Design the bottom plate of a robot's forearm box. Under the greatest load the forearm bends with 0.97 kNm at x = 215, and this plate is its lower flange.

Datum: elbow axis, mid-plane; x toward the wrist, y up, z to the right.

- Side plates: inner faces at z = ±60, lower edges from (130, -110) to (490, -78).
- Two 8 mm lugs, at z = ±15.5 to ±23.5, bring in the elbow cylinder's force and land on this plate from x = 215 to 260. A cross wall stands at x = 260 to 265.
- With the elbow folded, the cylinder's barrel crosses the lower edge as far as x = 174.
- With the wrist folded, the wrist box comes to (505, -93).
- A cable clip hangs below, held by an M5 screw at x = 366, z = -25.

The box's top is 135 mm above this plate at x = 215. 12 a year, used outdoors.

As a flange the plate carries 0.97 kNm / 0.135 m = 7.2 kN. A 120 × 4 mm section of S355 takes that at 15 MPa. The 4 mm also gives an M5 thread five turns for the light cable clip, so no nut is needed inside the closed box.

It is a flat laser-cut piece, 256 mm long, welded between the side plates with its underside flush with their edges.

Both ends are set by what folds past them. It starts at x = 215, where the lugs land, about 37 mm clear of the cylinder's barrel. It ends at x = 470, about 38 mm short of the folded wrist box. Between them it joins the lugs and the cross wall, so the cylinder's force spreads into both sides.

The part in FreeCAD (millimetres):

```python
"""Forearm belly."""

import FreeCAD as App
import Part
from FreeCAD import Vector


def along(line, x):
    """The point at x on a line."""
    (x0, y0), (x1, y1) = line
    return x, y0 + (y1 - y0) * (x - x0) / (x1 - x0)


FORE_HALF = 65
FORE_T = 5
FORE_SKIN = 4
FORE_BELLY_FROM = 215
FORE_IN = FORE_HALF - FORE_T
FORE_BELLY = [(130, -110), (490, -78)]
CLIP_REACH = 21
CLIP_SCREW = 5

start = Vector(*along(FORE_BELLY, FORE_BELLY_FROM), -FORE_IN)
end = Vector(*along(FORE_BELLY, 470), -FORE_IN)
way = (end - start).normalize()
inward = Vector(-way.y, way.x, 0)

# sheet, with its outer face on the belly line
skin = inward * FORE_SKIN
section = Part.Face(Part.makePolygon([start, end, end + skin, start + skin, start]))
part = section.extrude(Vector(0, 0, 2 * FORE_IN))

# tapped hole for the firing lead's clip
seat = Vector(*along(FORE_BELLY, 345), -25) + way * CLIP_REACH
part = part.cut(Part.makeCylinder(CLIP_SCREW / 2, FORE_SKIN + 2, seat - inward, inward))

result = part
Part.show(result)
```
